Three spur gears in a row need a hard face to run against at each end of their housing, so that they do not wear its milled wall. Their axes lie at 0, 42.5 and 85 mm on one line; the gears turn in overlapping round rooms of 44, 52.2 and 44 mm, on shafts of 30, 35 and 30 mm, and 1.1 mm is free between gear face and wall. Side thrust is slight, speed is up to 200 r/min in grease, neighbouring gears turn opposite ways, and 600 pieces are needed a year.

A single plate can serve all three gears. Its outline follows the three rooms with 0.3 mm of play, so it cannot turn with any gear and needs no pin or screw. Three separate washers could spin and would have to be cut away where the gear rooms overlap.

It is laser cut from hard spring steel strip, flat and without bends, and needs no heat treatment. At 0.91 mm thick it leaves 0.19 mm of the 1.1 mm gap for grease and float.

The holes are 31.2, 36.2 and 31.2 mm, which is 0.6 mm clear of each shaft all round. The plate locates on the housing alone and never touches a running journal.

The model, in OpenSCAD:

```openscad
// Thrust plate.

$fn = 192;

OFFSET = 85;
IDLER_Y = OFFSET / 2;
// Teeth: module, count, shift, tip, backlash, depth, pressure
TIP = 3;
PINION = [2.5, 15, 0.2, 43.3, 0.12, 1.25, 25];
IDLER = [2.5, 18, 0.33, 51.5, 0.12, 1.25, 25];  // crowned and shot peened
NEEDLE = [30, 37, 20];  // F-3020 and F-3526, full complement: shaft, outside, length
IDLER_NEEDLE = [35, 42, 26];
GEAR_AXES = [[0, 0], [0, IDLER_Y], [0, OFFSET]];
GEAR_ROOMS = [for (teeth = [PINION, IDLER, PINION]) teeth[TIP] + 0.7];
THRUST_T = 0.91;
THRUST_PLAY = 0.3;

module gear_room(play = 0) {
    for (i = [0 : len(GEAR_AXES) - 1])
        translate(GEAR_AXES[i])
            circle(GEAR_ROOMS[i] / 2 - play);
}

module thrust_plate_outline() {
    shafts = [NEEDLE[0], IDLER_NEEDLE[0], NEEDLE[0]];
    difference() {
        gear_room(THRUST_PLAY);
        for (i = [0 : len(GEAR_AXES) - 1])
            translate(GEAR_AXES[i])
                circle(shafts[i] / 2 + 2 * THRUST_PLAY);
    }
}

linear_extrude(THRUST_T)
    thrust_plate_outline();
```
